At the tip of each springy feeler on a toy snail sits an eye. Measure from the eye's centre.

- The feeler ends in a closed loop of 0.3 mm spring wire, wound in nearly two turns side by side. The loop is 4.54 mm across inside and 0.8 mm wide in all, centred on the eye.
- The pupil looks out along the loop's axis and must be plain to see without paint.
- The eye is moulded in clear blue ABS, like the snail's body.
- A child of eight fits the eye by hand, and it must stay on when the feeler is knocked.
- The wire should not stand proud where fingers touch.
- It should be light, so that the feeler wobbles instead of drooping.
- Each snail has two, which makes 200,000 a year.

A ball with a groove round it lets the loop be the fastener. The groove is 4.7 mm across at its floor, so the 4.54 mm loop stays sprung on it. It is 0.8 mm wide, just enough for the two turns, and opens a little outward to guide them in.

The ball is 5.5 mm across. To snap in or out, the loop has to open to about 5.4 mm, which a firm push does and a knock should not. The wire lies 0.1 mm below the ball's surface.

The pupil is a hole 1.8 mm across with a flared mouth. In clear ABS it holds hardly any shadow, since light comes in through the wall, and a polished hole would be only a pale spot with a bright rim. That is not plain enough: before the eye is made, the slide's core must be given a matt finish of about Ra 1.6 µm, which frosts the hole against the clear ball. The hole's draft of nearly 2° lets such a core draw. It runs about 3.5 mm deep. That leaves about 1.5 mm of ABS all round, which saves weight and avoids the sink marks of a solid ball. The mould parts through the axis, and a slide forms the pupil.

The model, in CadQuery:

```python
"""Eye. A ball with a groove for the antenna's loop and a sunk pupil toward Z."""

import cadquery as cq

EYE_D, GROOVE_D, GROOVE_W, PUPIL_D = 5.5, 4.7, 0.8, 1.8


def pupil():
    return (
        cq.Workplane("XZ")
        .polyline([
            (0, -1.2),
            (PUPIL_D / 2 - 0.1, -1.2),
            (PUPIL_D / 2, 1.8),
            (PUPIL_D * 1.5, EYE_D - 1.8),
            (0, EYE_D - 1.8),
        ])
        .close()
        .revolve(360, (0, 0), (0, 1))
    )


# the flanks of the groove run on past the ball
groove = (
    cq.Workplane("XZ")
    .polyline([
        (GROOVE_D / 2, -GROOVE_W / 2),
        (EYE_D - GROOVE_D / 2, -GROOVE_W / 2 - 0.2),
        (EYE_D - GROOVE_D / 2, GROOVE_W / 2 + 0.2),
        (GROOVE_D / 2, GROOVE_W / 2),
    ])
    .close()
    .revolve(360, (0, 0), (0, 1))
)

eye = cq.Workplane("XY").sphere(EYE_D / 2).cut(groove).cut(pupil())

result = eye
```
